We need a ring that holds down the shoulder reducer of a SCARA robot, 500 a year. Take the top face of the reducer's fixed flange as z = 0. The flange is 142 mm h7 across and has twelve through holes for M5 on a 132 mm circle, the first at 15° from x. It stands 2.5 mm proud of the base's turret, which is 155 mm across. The turning output, 110 mm across, rises through the middle, and the underside of the arm sweeps past at z = 18.

A 3 mm dowel in the turret, at radius 74.25 on +y, reaches z = 3.5 and sets the ring's angle. On the -y side a 3 mm key must be able to enter from the rim, to line up the joint's zero with a slot in the arm. The joint tilts with up to 580 N m. The ring is visible, in a dry workshop.

The ring must spread twelve screw forces over the reducer's flange and stay below the arm. At 580 N m the most loaded screw takes 4 x 580 / (12 x 0.132) = 1.5 kN.

I turn it from 6061 and drill it. It is 154 mm across, just inside the turret's edge, and 19 mm high. A recess 2 mm deep and 142.04 mm wide centres it on the reducer. Its underside then hangs 0.5 mm above the turret, so all the clamping force goes into the reducer. Its top is at z = 17, 1 mm below the arm.

The 112 mm bore clears the output by 1 mm all round. Counterbores 7 mm deep sink the M5 heads and leave 10 mm of metal under them. The dowel gets a 3.1 mm hole. The zero slot is 3 mm wide, 6 mm deep and cut 2 mm into the rim.

The part in CadQuery (millimetres):

```python
"""Clamp ring. Presses the J1 reducer onto its seat, clear of the turret's top, and carries the zero mark.
Its underside is z = 0 here, 2 mm below the top face of the reducer's flange."""

import cadquery as cq

RING_D = 154
RING_H = 19
RING_PILOT, RING_PIN_R = 2, 74.25  # its recess for the reducer, and the pin that clocks it
REDUCER_D = 142
OUTPUT_D = 110
REDUCER_PCD = 132

RING_PROFILE = [(RING_D / 2 - 0.5, 0), (RING_D / 2, 0.5), (RING_D / 2, RING_H - 0.5), (RING_D / 2 - 0.5, RING_H),
                (OUTPUT_D / 2 + 1.5, RING_H), (OUTPUT_D / 2 + 1, RING_H - 0.5), (OUTPUT_D / 2 + 1, RING_PILOT + 0.5), (OUTPUT_D / 2 + 1.5, RING_PILOT),
                (REDUCER_D / 2 + 0.02, RING_PILOT), (REDUCER_D / 2 + 0.02, 0.3), (REDUCER_D / 2 + 0.32, 0)]
MARK_W = 3
RING_MARK = (RING_D / 2 - 2, RING_D / 2 + 3, 6)  # from, to, depth

r0, r1, depth = RING_MARK

ring = (
    cq.Workplane("XZ")
    .polyline(RING_PROFILE)
    .close()
    .revolve(360, (0, 0), (0, 1))
    .faces(">Z")
    .workplane(origin=(0, 0, 0))
    .polarArray(REDUCER_PCD / 2, 15, 360, 12)
    .cboreHole(5.5, 9.5, 7)
    .pushPoints([(0, RING_PIN_R)])
    .hole(3.1)
    .pushPoints([(0, -(r0 + r1) / 2)])
    .slot2D(r1 - r0, MARK_W, 90)
    .cutBlind(-depth)
)

result = ring
```
